Background: a camera's tilt gear must slip on its shaft when the camera is knocked. The gear sits loose between two friction faces, and a disc spring squeezes the stack. This part is such a face; the same part is used before and behind the gear.

Along the shaft:
- An 8 mm journal in a ball bearing, whose inner ring is about 9.9 mm across, ends 0.1 mm proud of the bearing and the wall round it.
- From there the shaft is 6 mm with two flats 5 mm apart. The washers must turn with it.
- The gear is stainless steel, 2.7 mm thick with a 6.05 mm bore.
- The spring, 12.5 mm outside and 6.2 inside, presses with 395 N.
- Beside the front washer, a neighbouring gear's teeth come within 9.1 mm of the axis. The rear one lies in a 17 mm round recess.
- Slip at 0.6 N m, smoothly, in grease; 120 a year.

The gear is steel, so the rubbing face is phosphor bronze, which slips evenly and doesn't seize. The washer is turned from bar, and its hole is broached to a 6.05 mm round with flats 5.05 apart, so it follows the shaft.

The flange is 16 mm across and 0.8 thick. That clears the neighbouring teeth by 1.1 mm and fits the 17 mm recess. On one side stands a boss, 9.8 mm across and 0.4 high. In front, the boss sits on the shaft's shoulder, over the bearing's inner ring only, and holds the flange off the outer ring and the wall. Behind, the boss bears on the gear and the flange carries the whole spring.

The gear thus rubs on the boss at a mean radius of about 4.0 mm. On the front flange it does hardly better, though that is 16 mm across: only the shaft's shoulder backs this washer, out to 4 mm from the axis, and the thin rim beyond gives way. 395 N × 8 mm × 0.15 gives 0.47 N m at a likely friction for greased bronze, a fifth short of 0.6. The spring's nut must therefore be drawn up until the gear slips at 0.6 N m. That takes about 500 N, and squeezes the spring by some 0.17 mm instead of 0.13; it lies flat only at 0.3.

The model, in FreeCAD:

```python
"""Tilt clutch washer."""

import FreeCAD as App
import Part
from FreeCAD import Vector

TILT_CLUTCH = dict(stub=6, flats=5, boss=(9.8, 0.4), flange=(16, 0.8))
CLUTCH_PLAY = 0.05

clutch = TILT_CLUTCH
(boss, high), (flange, t) = clutch["boss"], clutch["flange"]

washer = Part.makeCylinder(boss / 2, high).fuse(Part.makeCylinder(flange / 2, t, Vector(0, 0, high)))

# The hole for the stub and its two flats; the cylinder's seam is turned to the side that the flats remove
stub = Part.makeCylinder((clutch["stub"] + CLUTCH_PLAY) / 2, clutch["stub"])
stub.rotate(Vector(0, 0, 0), Vector(0, 0, 1), 90)
width = clutch["flats"] + CLUTCH_PLAY
flats = Part.makeBox(2 * clutch["stub"], width, clutch["stub"], Vector(-clutch["stub"], -width / 2, 0))

result = washer.cut(stub.common(flats)).removeSplitter()
Part.show(result)
```
